- Closes the oil filler of a lubricator. It is opened by hand while the air line stays at up to 1.0 MPa, so it must let the bowl's pressure out while at least six turns of thread still hold.
- Datum: the filler boss's top face, 15.2 mm across.
- Boss: recess 13.8 across and 1.2 deep for an O-ring 10 x 1.5; then M10x1 from 1.2 to 13.5 below the face, open to the bowl.
- The bowl is fed through a ball valve with 2.1 mm² round its ball. A rush of air shuts it, so the vent must pass clearly more than that.
- Load when closed: 13.8² × π/4 × 1.0 = 150 N upward; 224 N at proof.
- Turned by fingers, without tools. Mineral oil, 5 to 50 °C.
- Make 100,000 a year.

Someone will open this plug under pressure, so the thread has to warn before it lets go. Two grooves run up it from the lower end and stop 3.5 mm below the head. They come out of the boss's thread after 2.3 turns. At 3.7 turns each is open over 1.4 mm, and six turns still hold.

- **Groove size:** 2 mm wide, cut to 3.4 mm from the axis. Together they pass about 4 mm², twice the gap round the ball, so the bowl empties faster than it is fed.
- **Material:** glass-filled nylon, moulded. It carries the 150 N in an M10x1 thread and stands oil. Side slides form thread and grooves together.
- **Core:** a 4.6 mm hole from below evens the walls and leaves 1.1 mm behind the grooves. A dish in the top keeps the roof at 1.8 mm.
- **Head:** 15.5 mm across and 4.5 high, with a fine knurl for fingers. It lands on the boss and squeezes the 1.5 mm cord to 1.2, 20%.

CAD program (FreeCAD, mm):

```python
"""Fill plug."""

from math import cos, radians, sin, tan

import FreeCAD as App
import Part
from FreeCAD import Vector

FILL_THREAD = 10
PLUG_D = 15.5
PLUG_H = 4.5
PLUG_L = 11.5


def slope(degrees):
    return tan(radians(degrees))


def rod(d, start, end, draft):
    """A round of diameter d at start, which narrows toward end by its draft."""
    length = abs(end - start)
    return Part.makeCone(d / 2, d / 2 - length * slope(draft), length, Vector(0, 0, start), Vector(0, 0, end - start))


def knurl(d, teeth, height):
    """A straight moulded knurl that stands on z = 0."""
    wires = []
    for z, r in ((0, d / 2), (height, d / 2 - height * slope(0.6))):
        points = []
        for k in range(2 * teeth):
            radius = r - 0.25 * (k % 2)
            angle = radians(180 * k / teeth)
            points.append(Vector(radius * cos(angle), radius * sin(angle), z))
        wires.append(Part.makePolygon(points + points[:1]))
    return Part.makeLoft(wires, True, True)


def groove(side):
    """A vent groove in the front (side = -1) or back (side = 1) of the thread, wider toward the outside."""
    wires = []
    for out, grow in ((0, 0), (2, 2 * slope(3))):
        x = 1 + grow
        y = side * (3.4 + out)
        top = -3.5 + grow
        bottom = -3.5 - PLUG_L - grow
        wires.append(Part.makePolygon([
            Vector(-x, y, bottom),
            Vector(x, y, bottom),
            Vector(x, y, top),
            Vector(-x, y, top),
            Vector(-x, y, bottom),
        ]))
    return Part.makeLoft(wires, True, True)


# knurled head with a 45 degree chamfer around its top
head = knurl(PLUG_D, 60, PLUG_H)
head = head.common(Part.makeCone(7 + PLUG_H + 1.4, 7, PLUG_H + 1.4, Vector(0, 0, -1)))

# thread with a chamfered end
thread = Part.makeCylinder(FILL_THREAD / 2, PLUG_L - 0.6, Vector(0, 0, 0.6 - PLUG_L))
tip = Part.makeCone(FILL_THREAD / 2 - 0.6, FILL_THREAD / 2, 0.6, Vector(0, 0, -PLUG_L))

plug = head.fuse(thread.fuse(tip)).removeSplitter()
plug = plug.cut(rod(4.6, -PLUG_L, 1.5, 1))  # coring
for side in (-1, 1):  # two grooves vent the bowl while six turns still hold
    plug = plug.cut(groove(side))
plug = plug.cut(rod(11.5, PLUG_H, PLUG_H - 1.2, 30))

result = plug
Part.show(result)
```
